A cup encloses the greased gears of a small robot's wheel drive and carries its output bearing; 6,000 are needed a year. With z = 0 at the mounting face and x, y from the motor axis, it takes a pressed sleeve with a 10.03 mm seat at (0, -7), two 2.5 mm m6 pins at (-7.7, 4.6) and (5.3, 3.8) that end at z = -1.6, six M3 screws on a 31 mm circle, every 60° from 0°, that enter 3.5 mm, and three M2 x 18 screws with 4 mm heads below the face, at 15.6 mm radius and 90°, 210° and 330°, into a 37 mm plate at z = -18. Inside turn a 14.1 mm gear (z = -17.8 to -14.8) and a 20.7 mm gear (-13.9 to -10.9) on the pins, whose hubs end at -9.3 and -5.4, and an 18.7 mm gear (-10 to -5) at the sleeve; the wheel loads the sleeve with 50 N at z = 23.6.

The pocket, screw lobes and pin bosses would take long to mill 6,000 times, so the cup is die-cast in zinc. Outside it tapers 0.7° from 37 mm at the seam. The room inside is 34.6 mm there, with 1° of draft, which leaves a 1.2 mm wall and 0.35 mm beside the largest gear.

The face is 4 mm thick, so the M3 screws stop 0.5 mm short of the room. Bosses 5.1 and 1.2 mm high reach to 0.2 mm from the gear hubs and lengthen the pins' hold.

Bearing seat and pin holes set the gear centres, so they are cut from the face in one set-up, together with the screw holes. The pin holes are 2.48 mm for a press fit. Counterbores 3 mm deep sink the M2 heads and leave 0.6 mm of wall outside them. A crescent-shaped recess, 1.5 mm deep, borders the sleeve's pad.

The part in CadQuery (millimetres):

```python
"""Gear housing."""

from math import acos, atan2, cos, degrees, hypot, radians, sin, tan
import cadquery as cq

OFFSET = 7  # the output shaft lies this far under the motor's axis
BOX_D = 37
HOUSING_L = 18
FACE_T, ROOM_D = 4, 34.6
DRAFT_OUT, DRAFT_IN, CAST_FILLET = 0.7, 1, 0.4  # the cup tapers to leave its die
MOUNT_PCD, MOUNT_N = 31, 6  # face of a 37 mm gearmotor: 6 x M3 on 31
TIE_R = 15.6  # 15.8 would leave too thin a wall beside the heads on the drafted cup
TIE_ANGLES, TIE_CLEAR, TIE_HEAD_D, TIE_SEAT, LOBE_D = (90, 210, 330), 2.3, 4.1, 3, 4
RECESS_D, RECESS_PAD_D, RECESS_DEPTH = 26, 16, 1.5
BOSS_D = 4.6
PIN_D = 2.5
PIN_TIGHT_D = PIN_D - 0.02
SEAT_D = 10
LEAD_IN = 0.3
MODULE = 0.5
PINION_N, FIRST_N, SECOND_N, OUTPUT_N, SMALL_N = 9, 27, 40, 36, 12
FIRST_Z, SECOND_Z = -17.8, -13.9  # lower faces of the two compound gears
STAGE_L = 8.5
END_PLAY = 0.2
SECOND_SWING = 64  # direction of the second pin from the output shaft
CENTRES = [MODULE * n / 2 for n in (PINION_N + FIRST_N, SMALL_N + SECOND_N, SMALL_N + OUTPUT_N)]


def polar(r, angle, centre=(0, 0)):
    return centre[0] + r * cos(radians(angle)), centre[1] + r * sin(radians(angle))


def bearing(a, b):
    """Direction from a to b."""
    return degrees(atan2(b[1] - a[1], b[0] - a[0]))


MOTOR_AT, OUTPUT_AT = (0, 0), (0, -OFFSET)
SECOND_AT = polar(CENTRES[2], SECOND_SWING, OUTPUT_AT)
SECOND_R = hypot(*SECOND_AT)
FIRST_AT = polar(CENTRES[0], bearing(MOTOR_AT, SECOND_AT) + degrees(acos((CENTRES[0] ** 2 + SECOND_R ** 2 - CENTRES[1] ** 2) / (2 * CENTRES[0] * SECOND_R))))
MOUNT_HOLES = [polar(MOUNT_PCD / 2, 360 / MOUNT_N * k) for k in range(MOUNT_N)]
TIE_HOLES = [polar(TIE_R, a) for a in TIE_ANGLES]


def hanging_cone(bottom_r, top_r, height):
    """A cone with its top at z = 0 and its seam towards -y."""
    cone = cq.Solid.makeCone(bottom_r, top_r, height, cq.Vector(0, 0, -height))
    return cq.Workplane(obj=cone).rotate((0, 0, 0), (0, 0, 1), -90)


def gear_room():
    """The room for the gears at the seam, with a lobe for each long screw."""
    lobes = [cq.Location(cq.Vector(*polar(TIE_R + LOBE_D / 2, a), 0), cq.Vector(0, 0, 1), a) for a in TIE_ANGLES]
    return (
        cq.Sketch()
        .circle(ROOM_D / 2)
        .push(lobes)
        .slot(LOBE_D, LOBE_D, mode="s")
        .reset()
        .vertices()
        .filter(lambda v: hypot(v.X, v.Y) > ROOM_D / 2 - 0.01 and v.X < ROOM_D / 2 - 0.01)
        .fillet(1)
        .reset()
    )


def housing_casting():
    """The cup as it leaves the die: face at z = 0, seam at -HOUSING_L."""
    pad = hanging_cone(RECESS_PAD_D / 2 + 0.15, RECESS_PAD_D / 2, RECESS_DEPTH).translate((*OUTPUT_AT, 0))
    recess = (
        hanging_cone(RECESS_D / 2 - 0.15, RECESS_D / 2, RECESS_DEPTH)
        .cut(pad)
        .edges()
        .filter(lambda e: e.Length() < 2 * RECESS_DEPTH)
        .fillet(1.2)
    )
    room = (
        cq.Workplane("XY", origin=(0, 0, -HOUSING_L))
        .placeSketch(gear_room())
        .extrude(HOUSING_L - FACE_T, taper=DRAFT_IN)
    )
    cup = hanging_cone(BOX_D / 2, BOX_D / 2 - HOUSING_L * tan(radians(DRAFT_OUT)), HOUSING_L).cut(room)
    for at, top in ((FIRST_AT, FIRST_Z + STAGE_L), (SECOND_AT, SECOND_Z + STAGE_L)):
        boss = (
            cq.Workplane("XY", origin=(*at, top + END_PLAY))
            .circle(BOSS_D / 2)
            .extrude(-FACE_T - top - END_PLAY, taper=-2 * DRAFT_IN)
        )
        cup = cup.union(boss)
    return (
        cup.edges()
        .filter(lambda e: abs(e.Center().z + FACE_T) < 0.001)
        .fillet(CAST_FILLET)
        .cut(recess)
    )


casting = housing_casting()
housing = (
    casting
    .pushPoints([OUTPUT_AT])
    .cskHole(SEAT_D, SEAT_D + 2 * LEAD_IN, 90, depth=FACE_T)
    .pushPoints(MOUNT_HOLES)
    .cskHole(3, 3.4, 90, depth=FACE_T)
    .pushPoints(TIE_HOLES)
    .cboreHole(TIE_CLEAR, TIE_HEAD_D, TIE_SEAT)
    .pushPoints([(x, y, -RECESS_DEPTH) for x, y in (FIRST_AT, SECOND_AT)])
    .cskHole(PIN_TIGHT_D, PIN_D + 2 * LEAD_IN, 90, depth=HOUSING_L)
)

result = housing
```
